- Ties the tops of two suspension posts in a mobile robot, and is what the springs push against.
- Datum: midway between the posts, at the level of the rubber buffers' top faces.
- Posts: 12 mm, at ±52 mm, ending 3 mm above the datum, with M6 threads in their ends.
- Springs: 18 mm outside, at ±20 mm, also ending 3 mm above the datum; up to 79 N each.
- Buffers: 25 mm across, round each post; together they push up with 138 N at worst.
- The drive unit is fitted from below with this part already on it, through a slot 138 x 34 mm centred on the posts. A wheel arch stands 16 mm to one side of their line.
- Dry and dusty; 40 a year.

The slot sets the outline. At 132 x 28 mm with R5 corners the part passes with 3 mm all round, clears the wheel arch by 2 mm, and still covers the 25 mm buffers completely.

It is milled from 9.53 mm 6061 plate. Each post sits in a 12.06 mm seat 3 mm deep, which fixes the spacing of the posts; a 6.6 mm hole behind it passes the M6 screw. The springs get 19 mm seats of the same depth, so they cannot walk sideways. All four seats are cut from one side, in one clamping, which keeps them true to each other.

Strength is no issue. A spring pushes with 79 N, 32 mm inside its post, and the weakest section, taken as 6.5 mm thick right across, sees 79 x 32/(28 x 6.53²/6) = 13 MPa. The thickness serves the seats and leaves 6.5 mm under the screw heads.

The part in CadQuery (millimetres):

```python
"""Bridge."""

import cadquery as cq

PLATE = 9.53
CLEAR = {3: 3.4, 4: 4.5, 5: 5.5, 6: 6.6}
CARRIER_T = 28
GUIDE_D = 12
GUIDE_Y = 52
GUIDE_SEAT = 3
GUIDE_SEAT_D = GUIDE_D + 0.06
YOKE_W = 132
SPRING_Y = 20
SPRING_SEAT = 19

bridge = (
    cq.Workplane("XY")
    .rect(YOKE_W, CARRIER_T)
    .extrude(PLATE)
    .edges("|Z")
    .fillet(5)
    .faces("<Z")
    .workplane(origin=(0, 0, 0))
    .pushPoints([(GUIDE_Y, 0), (-GUIDE_Y, 0)])
    .cboreHole(CLEAR[6], GUIDE_SEAT_D, GUIDE_SEAT)
    .faces("<Z")
    .workplane(origin=(0, 0, 0))
    .pushPoints([(SPRING_Y, 0), (-SPRING_Y, 0)])
    .hole(SPRING_SEAT, GUIDE_SEAT)
)

result = bridge
```
